Four steps of a rolling warehouse ladder, 4,000 a year, span the 598 mm between its two side frames and must be at least 177.8 mm deep, with a surface that grips a dusty shoe. At each end a 25.4 mm square tube, sloping at 50 degrees, passes the step's nose, and a parallel flat bar, 25.4 mm wide, crosses the step's level 185 mm behind the nose; the step is joined to both and ties them together. One person of 1,560 N may stand on it anywhere, on one foot of 100 x 100 mm, and half as much again should leave no lasting bend.

A flat sheet would sag over 598 mm, so the step is a channel: 3.04 mm S355 sheet with 32 mm flanges front and back and 19 mm lips turned in below. The flanges also meet the tube and the bar, which gives the welds something to hold. As a beam it sees 1,560 x 598 / 4 = 233 N m, about 60 MPa.

A turret punch makes the holes and a press brake the folds, with no tools of its own. For grip, 26 x 7 holes of 6.35 mm have collars raised 1.2 mm; plain holes between them let dirt through. The outer collars stay about 12 mm clear of the bends.

The weak place is the top between the holes, and it sets the thickness of the sheet. Under one foot at 1.5 times the load, 2.28 mm sheet would reach an estimated 410 MPa, 55 above the steel's 355, and dent. The brief allows no lasting bend, so the sheet is 3.04 mm: the stress is then 410 x (2.28 / 3.04)² = 231 MPa, and each step weighs about 0.8 kg more than in the thinner sheet.

The part in FreeCAD (millimetres):

```python
"""Tread. Origin in the middle of its top face, 88.9 mm behind the nose; z is up."""

import FreeCAD as App
import Part
from FreeCAD import Vector

SHEET = 3.04  # 2.28 would dent between the holes under one foot
TREAD_W, TREAD_D, FLANGE, LIP = 598, 177.8, 32, 19  # lip
GRID, COLUMNS, ROWS = 22, 26, 7  # raised grip holes, with drain holes between them
GRIP_D, GRIP_H, DRAIN_D = 6.35, 1.2, 6.35
width = TREAD_W
flange = FLANGE


def centred_box(depth, height, z):
    return Part.makeBox(width, depth, height, Vector(-width / 2, -depth / 2, z - height / 2))


def fillet_along_x(box, radius):
    edges = [e for e in box.Edges if abs(e.tangentAt(e.FirstParameter).x) > 0.99]
    return box.makeFillet(radius, edges)


def cylinders(columns, rows, diameter, z, height):
    return [
        Part.makeCylinder(
            diameter / 2,
            height,
            Vector((i - (columns - 1) / 2) * GRID, (j - (rows - 1) / 2) * GRID, z),
        )
        for i in range(columns)
        for j in range(rows)
    ]


inside = fillet_along_x(
    centred_box(TREAD_D - 2 * SHEET, flange - 2 * SHEET, -flange / 2), SHEET
)
opening = centred_box(TREAD_D - 2 * LIP, flange, -flange)

grips = cylinders(COLUMNS, ROWS, GRIP_D + SHEET, 0, GRIP_H)
holes = cylinders(COLUMNS, ROWS, GRIP_D, -2 * SHEET, 4 * SHEET)
drains = cylinders(COLUMNS - 1, ROWS - 1, DRAIN_D, -2 * SHEET, 4 * SHEET)

step = fillet_along_x(centred_box(TREAD_D, flange, -flange / 2), 2 * SHEET)
step = step.cut(inside).cut(opening)
step = step.fuse(grips)
step = step.cut(holes + drains)

result = step.removeSplitter()
Part.show(result)
```
